Design the former for a 120 V AC solenoid winding: 1,550 turns of 0.265 mm enamelled copper. It also holds the coil's two terminal blades.

Datum: the coil axis, with z = 0 on the inner face of the yoke's front wall and y toward the terminals, in mm. The yoke is a closed frame with a window 36.8 wide and 32.4 long, open above and below; its walls are 2.8 thick and end at y = ±19. The finished coil slides over a 22 mm tube. Blades stand at x = ±5, y = 32. Their tails, 1.5 × 1 and 6.5 long, point inward from shoulders at z = -1.5, and plugging the coil in pushes on those shoulders. The wire's ends must reach the tails without touching other layers.

Everything is then moulded into resin, whose outside is at y = 38. The coil may stay on for any length of time at up to 15 W. Make 40,000 a year, two per valve.

Copper room is scarce between tube and yoke, so the barrel is thin: 22.5 mm bore, 24.5 mm outside. With the winding built up to 34 mm, the channel is 28.9 × 4.75 = 137 mm². The copper takes 1,550 × 0.055 = 85 mm², or 62%, which a machine can wind.

It is injection moulded in PBT-GF30 V0, which insulates and stands the heat of winding and resin. The flange faces lean 1° and the bore widens 0.3 mm toward both ends, for release.

The far flange is 34.8 mm across and leaves 1 mm each side for resin. The near one extends into a carrier 16 mm wide, up to y = 35. Its 1.5 mm ledge rests on the yoke's edge, stops the bobbin turning and backs the blades' shoulders. The blade holes are 0.08 mm undersize, so the tails press in.

Two slots, 1.1 mm deep in the carrier, lead the wire's ends past the layers. Between the yoke's walls it measures 32.2 mm, 0.2 mm less than the window.

CAD program (build123d, mm):

```python
"""Bobbin."""

from math import radians, tan
from build123d import *

TUBE_D = 22
YOKE_L = 38
YOKE_H = 38
YOKE_T = 2.8
COIL_BORE = TUBE_D + 0.5
WINDOW_L = YOKE_L - 2 * YOKE_T
BOBBIN_PLAY = 0.2
BOBBIN_L = WINDOW_L - BOBBIN_PLAY
BARREL_D = 24.5
FLANGE_D = 34.8
FLANGE_T = 1.1
CARRIER_W, CARRIER_H, CARRIER_T, LEDGE, LEAD_SLOT = 16, 35, 2.2, 1.5, 1.1  # the bobbin's flange that carries the pins
PIN_PITCH = 10
PIN_H = 32
PIN_T = 1
TAIL_W = 1.5
TAIL_L = 6.5
PINS = [(s * PIN_PITCH / 2, PIN_H) for s in (1, -1)]
LEAD_YS = (16.2, 12)
UP = (Align.CENTER, Align.CENTER, Align.MIN)
CUT = Mode.SUBTRACT


def slope(length, degrees):
    return length * tan(radians(degrees))


def turned(*points, mode=Mode.ADD):
    """Revolves a half section of (radius, z) points about z."""
    with BuildSketch(Plane.XZ) as section:
        Polygon(*points, align=None)
    revolve(section.sketch, Axis.Z, mode=mode)


def drafted(plane, length, degrees, mode=Mode.ADD):
    """Extrudes the last sketch from its plane, with walls that lean inward, or outward if the angle is negative."""
    for prism in extrude(amount=length, mode=Mode.PRIVATE).solids():
        walls = prism.faces() - prism.faces().filter_by(plane)
        add(prism.draft(walls, plane if length > 0 else -plane, degrees), mode=mode)


def winding_room(d, mode):
    lean = slope((d - BARREL_D) / 2, 1)
    turned((BARREL_D / 2, CARRIER_T), (d / 2, CARRIER_T - lean), (d / 2, BOBBIN_L - FLANGE_T + lean), (BARREL_D / 2, BOBBIN_L - FLANGE_T), mode=mode)


def bobbin_outside(length):
    with BuildPart() as bobbin:
        Cylinder(FLANGE_D / 2, length, align=UP)
        Box(CARRIER_W, CARRIER_H, CARRIER_T, align=(Align.CENTER, Align.MIN, Align.MIN))
        with Locations((0, YOKE_H / 2)):  # the ledge rests on the yoke and keeps the bobbin from turning
            Box(CARRIER_W, CARRIER_H - YOKE_H / 2, LEDGE, align=(Align.CENTER, Align.MIN, Align.MAX))
        winding_room(3 * CARRIER_H, CUT)
        Hole(COIL_BORE / 2)
    return bobbin.part


r, barrel = COIL_BORE / 2, Plane.XZ.offset(0.4 - LEAD_YS[1])
with BuildPart() as bobbin:
    add(bobbin_outside(BOBBIN_L))
    turned((0, 0), (r + 0.15, 0), (r, BOBBIN_L / 2), (r + 0.15, BOBBIN_L), (0, BOBBIN_L), mode=CUT)
    with BuildSketch(barrel), Locations(*[(x, CARRIER_T) for x, _ in PINS]):  # slots lead the wire's ends past the layers to the pins
        Rectangle(TAIL_W + 0.5, 2 * LEAD_SLOT)
    drafted(barrel, -CARRIER_H, -0.6, CUT)
    with Locations(*PINS):
        Box(TAIL_W - 0.08, PIN_T - 0.08, TAIL_L, mode=CUT)

result = bobbin.part
```
